- Axle of a small roller that catches a robot when it rears backwards.
- The roller is 40 mm wide with a 10.2 mm bore, and turns freely on the pin, which stands still.
- The pin sits between two parallel sheet cheeks, 41 mm apart inside and 3 mm thick. Each has a 5.5 mm hole on the pin's axis.
- The cheeks must not be drawn together on to the roller.
- Load: allow 210 N across the middle, half the robot's weight, as it lands.
- Indoors, close to the floor: dust and damp mopping.
- Needed: 60 a year.

The pin has two jobs, axle and distance piece, and a plain bar does both. It is 10 mm across, 0.2 mm under the roller's bore, and 41 mm long, so the cheeks clamp on its ends and the 40 mm roller keeps 1 mm of end play.

Bright C45 bar already has the surface that the roller needs. It is sawn, tapped M5 x 12 deep at both ends, and blackened against damp. A screw through each cheek holds it, with nothing projecting but the heads.

The drilled ends leave about 8 mm of solid steel in the middle, where bending is greatest: 210 x 41/4 = 2,150 N mm over 98 mm³ is 22 MPa, which is low for this steel.

The model, in build123d:

```python
"""Roller pin."""

import math
from build123d import *

SHEET = 3
TAIL_W = 47
TAIL_PIN_D = 10
TAIL_PIN_TAP = (5, 12)
ROLLER_PIN_L = TAIL_W - 2 * SHEET
PITCH = {2: 0.4, 2.5: 0.45, 3: 0.5, 4: 0.7, 5: 0.8, 6: 1, 8: 1.25, 12: 1.75}
X, Y, Z = Vector(1, 0, 0), Vector(0, 1, 0), Vector(0, 0, 1)
UP = (Align.CENTER, Align.CENTER, Align.MIN)
CUT = Mode.SUBTRACT


def at(x, y, z, way=Z, x_dir=None):
    return Location(Plane((x, y, z), x_dir=x_dir or (Y if abs(way.X) > 0.9 else X), z_dir=way))


def half_section(points, edge=0.5):
    """The section of a round piece from its (radius, z) corners, counter-clockwise; outer corners are chamfered."""
    corners = [Vector(p) for p in points]
    with BuildSketch(Plane.XZ) as section:
        Polygon(*points, align=None)
        for a, b, c in zip(corners[-1:] + corners, corners, corners[1:] + corners[:1]):
            if edge and b.X > 0 and (b - a).normalized().cross((c - b).normalized()).Z > 0.95:
                chamfer(section.vertices().sort_by_distance(b)[0], min(edge, (b - a).length / 3, (c - b).length / 3))
    return section.sketch


def drill_depth(d, depth):
    return depth + math.ceil(3 * PITCH[d])


def blind_taps(places, d, depth):
    """Tapped holes with their countersink, and the core hole and drill point under the thread."""
    core, deep = (d - PITCH[d]) / 2, drill_depth(d, depth)
    hole = Solid.revolve(half_section([(0, -deep - 0.6 * core), (core, -deep), (core, -depth), (d / 2, -depth), (d / 2, -0.3), (d / 2 + 0.3, 0), (0, 0)], 0).face(), 360, Axis.Z)
    with Locations(*places):
        add(hole, mode=CUT)


def bar_ends(length):
    return [at(0, 0, length), at(0, 0, 0, -Z)]


def tapped_bar(d, length, thread, depth):
    with BuildPart() as bar:
        Cylinder(d / 2, length, align=UP)
        blind_taps(bar_ends(length), thread, depth)
    return bar.part


result = tapped_bar(TAIL_PIN_D, ROLLER_PIN_L, *TAIL_PIN_TAP)
```
